Under a palm-sized drone, one removable cover closes the hull and carries the electronics that look or breathe downward. Measure x and y from the body's origin, y rearward, and z from the ground.

- Hull underside at z 10.5, with an opening 20.8 wide from y -3.6 to 38.6.
- Screw bosses for 1.7 mm screws at (0, -8.2) and (-5, 43).
- Camera at (0, 1.5): holder 8 × 8 × 3.6, lens 4.6 across and 0.9 long, looking down.
- Video module centred at (0, 19): 18 × 23 × 2.6, taped in place, giving off up to 0.8 W.
- Power button at (0, 35): 4.4 across, with a 6.2 flange that must stay inside.
- Keep at least 5 mm off the ground.
- Yearly need: 100,000.

A shallow ABS tray does all of this in one moulding. It is 25 × 45 mm and 3.5 mm deep, so it overlaps the hull's opening all round and stays 7 mm off the ground. The floor is 1.1 mm thick. The sides slope by 12°, which eases release and makes the edge round the floor slightly blunter than square, at 102°; the ears' edges stay square.

A low square wall, 8.2 mm inside, places the camera over a 4.8 mm hole. The lens is 0.9 mm long in a 1.1 mm floor, so it sits 0.2 mm back from scratches. The same size of hole passes the button with 0.2 mm all round and stops its flange.

Two ribs lift the video module 0.6 mm off the floor, and ten slots of 8 × 1.2 mm under it let air reach the warm board. An ear 2 mm thick at each end takes a screw.

The part in CadQuery (millimetres):

```python
"""Belly cover. A vented tray for the video module, the downward camera and the power button."""

import cadquery as cq

THIN = 1.1
CLEAR = 1.9
HULL_BOTTOM = 10.5
BELLY, BELLY_Z, BELLY_SCREWS = (12.5, -5, 40), 7, [(0, -8.2), (-5, 43)]  # half width, front, rear
BELLY_LENS_Y, VIDEO_Y, BUTTON_Y = 1.5, 19, 35

half, front, rear = BELLY
floor = BELLY_Z + THIN


def slab(end, inset=0.0):
    """The rounded plan, set in by inset, extruded from the hull down to height end with a 12 degree draft."""
    plan = (
        cq.Sketch()
        .rect(2 * (half - inset), rear - front - 2 * inset)
        .vertices()
        .fillet(3.5 - inset)
    )
    return (
        cq.Workplane(cq.Plane((0, (front + rear) / 2, HULL_BOTTOM), (1, 0, 0), (0, 0, -1)))
        .placeSketch(plan)
        .extrude(HULL_BOTTOM - end, taper=12)
    )


# Tray with its screw tabs
part = slab(BELLY_Z)
for (x, y), way in zip(BELLY_SCREWS, (1, -1)):
    tab = (
        cq.Workplane("XY", origin=(x, y + way, HULL_BOTTOM - 2))
        .rect(5.4, 7.4)
        .extrude(2)
        .edges("|Z")
        .fillet(2.2)
    )
    part = part.union(tab)
part = part.cut(slab(floor, THIN))

# Camera frame and video module rails
frame = cq.Workplane("XY", origin=(0, BELLY_LENS_Y, floor - 0.2)).rect(10.6, 10.6).extrude(1.8)
rails = (
    cq.Workplane("XY", origin=(0, VIDEO_Y, floor - 0.2))
    .pushPoints([(-8, 0), (8, 0)])
    .rect(1.2, 20)
    .extrude(0.8)
)
pocket = (
    cq.Workplane("XY", origin=(0, BELLY_LENS_Y, floor))
    .rect(8.2, 8.2)
    .extrude(HULL_BOTTOM + 1 - floor)
)
part = part.union(frame).union(rails).cut(pocket)

# Lens, button and screw holes
top = cq.Workplane("XY", origin=(0, 0, HULL_BOTTOM))
part = part.copyWorkplane(top).pushPoints([(0, BELLY_LENS_Y), (0, BUTTON_Y)]).hole(2 * 2.4)
part = part.copyWorkplane(top).pushPoints(BELLY_SCREWS).hole(CLEAR)

# Vents
result = (
    part.copyWorkplane(cq.Workplane("XY", origin=(0, VIDEO_Y, BELLY_Z)))
    .rarray(2.6, 10, 5, 2)
    .slot2D(8, 1.2, 90)
    .cutBlind(THIN)
)
```
